Each side of a robot's wrist has a greased gear room that needs a lid, 4,000 a year, which also supports the outer ends of two gear shafts. With the room's main gear centre as origin on the joint face, the room is 77 mm wide there and runs back to a small shaft at (−75, 0); that shaft's bearing, 22 mm outside and 7 mm wide, stands wholly outside the face and brings about 0.7 kN. At (−53.4, 6.9) a fixed pin ends in a 13 mm head 7.5 mm above the face, with a 15 mm collar 2 mm high round its foot, and needs support for about 0.9 kN. The housing offers a 4 mm diamond pin, which bears along Y only, standing 2.5 mm proud at (43, 0), and M4 threads at (22, ±37), (−42, ±29) and (−93, ±13.5). Dust and splashes must stay out.

The lid is thin where it only closes the room and thick where it carries load. The plate is 6 mm. A raised pad over the two shafts is 10.5 mm high, which leaves 3 mm above the bearing's clearance and 2.7 mm above the pin's head.

A356 from a gravity die gives this stepped shape with draft, and 4,000 a year repay the die. Everything that locates is then milled in one set-up from the joint face: a 21.99 mm seat 7 mm deep that grips the bearing, a 13 mm seat for the pin's head, an 18 mm relief for its collar and a 4 mm hole for the housing's pin. The pin's head and the 4 mm pin together fix the lid's position, so the gears keep their centre distance.

The outline follows the room, with a 47.5 mm radius round the main gear and a narrow tail. Six screw seats lie 4 mm above the joint. The screws stand up to 74 mm apart, and metal on metal does not keep dust and splashes out over that length: a thin bead of liquid sealant goes on the joint face, all round the room and inside the screw holes, before the lid is closed. In the middle a shallow dish, 5 mm thick, lies inside a rim 8 mm high.

The part in build123d (millimetres):

```python
"""Cheek cover."""

import functools
import math
from collections import namedtuple
from build123d import *

Gear = namedtuple("Gear", "module teeth shift start end wedge play", defaults=(0, 0))
Cut = namedtuple("Cut", "kind name side level spots d depth")


def polar(r, angle, centre=(0, 0)):
    return centre[0] + r * math.cos(math.radians(angle)), centre[1] + r * math.sin(math.radians(angle))


def heading(a, b):
    return math.degrees(math.atan2(b[1] - a[1], b[0] - a[0]))


def between(a, ra, b, rb, hand=1):
    """The place that lies ra from a and rb from b."""
    span = math.dist(a, b)
    return polar(ra, heading(a, b) + hand * math.degrees(math.acos((ra ** 2 + span ** 2 - rb ** 2) / (2 * ra * span))), a)


def corners(*points):
    """The outline of a polygon (u, v, corner radius)."""
    loop = []
    for a, p, b in zip(points[-1:] + points[:-1], points, points[1:] + points[:1]):
        turn = (heading(p, b) - heading(a, p) + 180) % 360 - 180
        r = math.copysign(p[2], turn)
        loop.append((*polar(r / math.cos(math.radians(turn / 2)), heading(a, p) + 90 + turn / 2, p), r))
    return loop


def oblong(u0, u1, v0, v1, r):
    return corners((u0, v0, r), (u1, v0, r), (u1, v1, r), (u0, v1, r))


def disc(d, at=(0, 0)):
    return [(*at, d / 2)]


def grown(outline, by):
    return [(u, v, r + by) for u, v, r in outline]


def arcs(outline):
    """Each circle of an outline, with the directions of the outward normal where the outline joins and leaves it."""
    normals = [heading(a, b) - math.degrees(math.acos((a[2] - b[2]) / math.dist(a[:2], b[:2]))) for a, b in zip(outline, outline[1:] + outline[:1])]
    return [(c, a, a + (b - a) % 360 - 360 * (c[2] < 0)) for c, a, b in zip(outline, normals[-1:] + normals[:-1], normals)]


def apart(a, b):
    return a.module * (a.teeth + b.teeth) / 2


def face(name, side, level, outline, stock=5):
    """A machined face at that level, with the casting's stock above it."""
    return Cut("face", name, side, level + stock * int(side[0] + "1"), outline, 0, stock)


def spot(name, side, level, spots, d, stock=5):
    return Cut("pocket", name, side, level + stock * int(side[0] + "1"), spots, d, stock)


bore, pocket, drill, tap, ream = (functools.partial(Cut, kind) for kind in ("bore", "pocket", "drill", "tap", "ream"))
SEAT = 0.01  # interference of pressed bearing rings
SHIM = 0.5  # as drawn; the fitter picks the thickness that clamps or preloads the bearing, or sets a bevel gear on its cone
PITCH = {3: 0.5, 4: 0.7, 5: 0.8, 6: 1, 8: 1.25, 10: 1.5, 16: 1.5}  # M16 is the fine thread of plugs and glands
CLEAR = {3: 3.4, 4: 4.5, 5: 5.5, 6: 6.6, 8: 9, 10: 11}
BEARINGS = {"6810": (50, 65, 7), "6804": (20, 32, 7), "6803": (17, 26, 5), "6000": (10, 26, 8), "6700": (10, 15, 4), "608": (8, 22, 7), "MR106": (6, 10, 3)}
CHEEK_R = 48
CHEEK_FACE = 55
CHEEK_COVER_T = 6
CROSS_PINION, IDLER, TILT_WHEEL = Gear(1, 13, 0.3, 44, CHEEK_FACE - SHIM), Gear(1, 34, -0.3, 44, 54), Gear(1, 72, 0.3, 44, 54)
CROSS_AT = (-75, 0)
IDLER_AT = between((0, 0), apart(IDLER, TILT_WHEEL), CROSS_AT, apart(IDLER, CROSS_PINION), -1)
CROSS_BEARINGS = (BEARINGS["6804"], BEARINGS["608"])
CHEEK_DOWEL = (4, 10)
CHEEK_DOWEL_AT = (43, 0)
CHEEK_DOWEL_DEPTH = 7.5
ECCENTRIC = 0.6
THROW = 45
PIN_HEAD = (13, 57, 62.5)
PIN_AT = (IDLER_AT[0] - 2 * polar(ECCENTRIC, THROW)[0], IDLER_AT[1])
CHEEK_TAIL = [(-93, 13.5), (-93, -13.5)]
CHEEK = [(0, 0, CHEEK_R - 0.5), *[(*at, 7) for at in CHEEK_TAIL]]
CHEEK_PAD, CHEEK_PAD_T = oblong(-90, -30, -16, 16, 11), 10.5
CHEEK_SCREWS = [(22, 37), (22, -37), (-42, 29), (-42, -29), *CHEEK_TAIL]
CHEEK_GRIP = 4
CHEEK_CUTS = [
    face("joint face", "-Z", 0, grown(CHEEK, 3)),
    bore("cross shaft bearing", "-Z", 0, [CROSS_AT], CROSS_BEARINGS[1][1] - SEAT, CROSS_BEARINGS[1][2]),
    pocket("cross shaft clearance", "-Z", 0, [CROSS_AT], 17, CROSS_BEARINGS[1][2] + 0.5),
    pocket("idler sleeve", "-Z", 0, [PIN_AT], 18, PIN_HEAD[1] - CHEEK_FACE + 0.5),
    Cut("seat", "idler pin", "-Z", 0, [PIN_AT], PIN_HEAD[0], PIN_HEAD[2] - CHEEK_FACE + 0.3),
    ream("dowel", "-Z", 0, [CHEEK_DOWEL_AT], CHEEK_DOWEL[0], CHEEK_DOWEL[1] - CHEEK_DOWEL_DEPTH + 0.2),
    drill("screw holes", "-Z", 0, CHEEK_SCREWS, CLEAR[4], 5),
    spot("screw seats", "+Z", CHEEK_GRIP, CHEEK_SCREWS, 9, CHEEK_PAD_T - CHEEK_GRIP)]


def plane(axis, level):
    return {"X": Plane.YZ.offset(level), "Y": Plane.XZ.offset(-level), "Z": Plane.XY.offset(level)}[axis[-1]]


def way(side):
    return Vector(*(int(side[0] + "1") * (side[1] == axis) for axis in "XYZ"))


def seat(side, level, at=(0, 0), turn=0):
    """A place on a face, with its z along that side."""
    flat = plane(side, level)
    return Plane(flat.from_local_coords(tuple(at)), flat.x_dir, way(side)).location * Rot(0, 0, turn)


def sketch(outline):
    if len(outline) == 1:
        return Face(Wire.make_circle(outline[0][2], Plane((*outline[0][:2], 0))))
    bows = [[polar(c[2], angle, c) for angle in (a, (a + b) / 2, b)] for c, a, b in arcs(outline)]
    return Face(Wire([edge for bow, after in zip(bows, bows[1:] + bows[:1]) for edge in (Edge.make_three_point_arc(*bow), Edge.make_line(bow[2], after[0]))]))


def lofted(axis, *sections, first=0, last=0):
    """A body along an axis through sections (level, outline); first and last round its end faces."""
    faces = [plane(axis, level) * sketch(outline) for level, outline in sections]
    with BuildPart() as body:
        if all(outline == sections[0][1] for _, outline in sections):
            extrude(faces[0], sections[-1][0] - sections[0][0], way("+" + axis[-1]))
        else:
            loft(faces, ruled=True)
        for end, radius in ((faces[0], first), (faces[-1], last)):
            if radius:
                fillet(min(body.faces().filter_by(GeomType.PLANE), key=lambda f: (f.center() - end.center()).length).edges(), radius)
    return body.part


def prism(axis, start, end, outline):
    with BuildPart() as body:
        extrude(plane(axis, start) * sketch(outline), end - start, way("+" + axis[-1]))
    return body.part


def drafted(axis, root, end, outline, angle=2, edge=0):
    """A boss that narrows from its root to its end."""
    return lofted(axis, (root, outline), (end, grown(outline, -abs(end - root) * math.tan(math.radians(angle)))), last=edge)


def revolved(points):
    with BuildPart() as body:
        with BuildSketch(Plane.XZ):
            Polygon(*points, align=None)
        revolve(axis=Axis.Z)
    return body.part


def cutter(cut):
    """What one hole of a table takes away, with its mouth at the origin."""
    r, depth, point = cut.d / 2, cut.depth, math.tan(math.radians(31))
    if cut.kind in ("tap", "ream"):
        pilot, floor = pilot_hole(cut)
        wall = [(r, 0), (r, -depth), (pilot / 2, -depth), (pilot / 2, -floor), (0, -floor - pilot / 2 * point)]
    elif cut.kind == "countersink":
        wall = [(r, 0), (r - depth, -depth), (0, -depth)]
    elif cut.kind == "bore":
        wall = [(r + 0.5, 0), (r, -0.5), (r, -depth), (0, -depth)]
    else:
        wall = [(r, 0), (r, -depth), (0, -depth - r * point * (cut.kind == "drill"))]
    return revolved([(0, 0), *wall][::-1])


def pilot_hole(cut):
    """Diameter and depth of the drilled hole under a thread or a reamed hole."""
    if cut.kind == "tap":
        return round(cut.d - PITCH[cut.d] + 0.01, 1), cut.depth + 2 * PITCH[cut.d]
    return cut.d - (0.2 if cut.d <= 13 else 0.5), cut.depth + 1


def machine(cuts):
    """Takes a table of faces and holes off the part being built."""
    holes = []
    for cut in cuts:
        if cut.kind == "face":
            add(prism(cut.side, cut.level, cut.level - cut.depth * int(cut.side[0] + "1"), cut.spots), mode=Mode.SUBTRACT)
        else:
            hole = cutter(cut)
            holes += [seat(cut.side, cut.level, at) * hole for at in cut.spots]
    add(holes, mode=Mode.SUBTRACT)


def cheek_skin():
    with BuildPart() as skin:
        add(drafted("Z", -2, CHEEK_COVER_T, CHEEK, 3, 2.5))
        add(drafted("Z", CHEEK_COVER_T - 1, CHEEK_COVER_T + 2, disc(74), 30))
        add(drafted("Z", CHEEK_COVER_T - 1, CHEEK_PAD_T, CHEEK_PAD, 8, 1.5))
        add(drafted("Z", CHEEK_PAD_T + 1, CHEEK_COVER_T - 1, disc(63), 30), mode=Mode.SUBTRACT)
    return skin.part


with BuildPart() as cover:
    add(cheek_skin())
    machine(CHEEK_CUTS)

result = cover.part
```
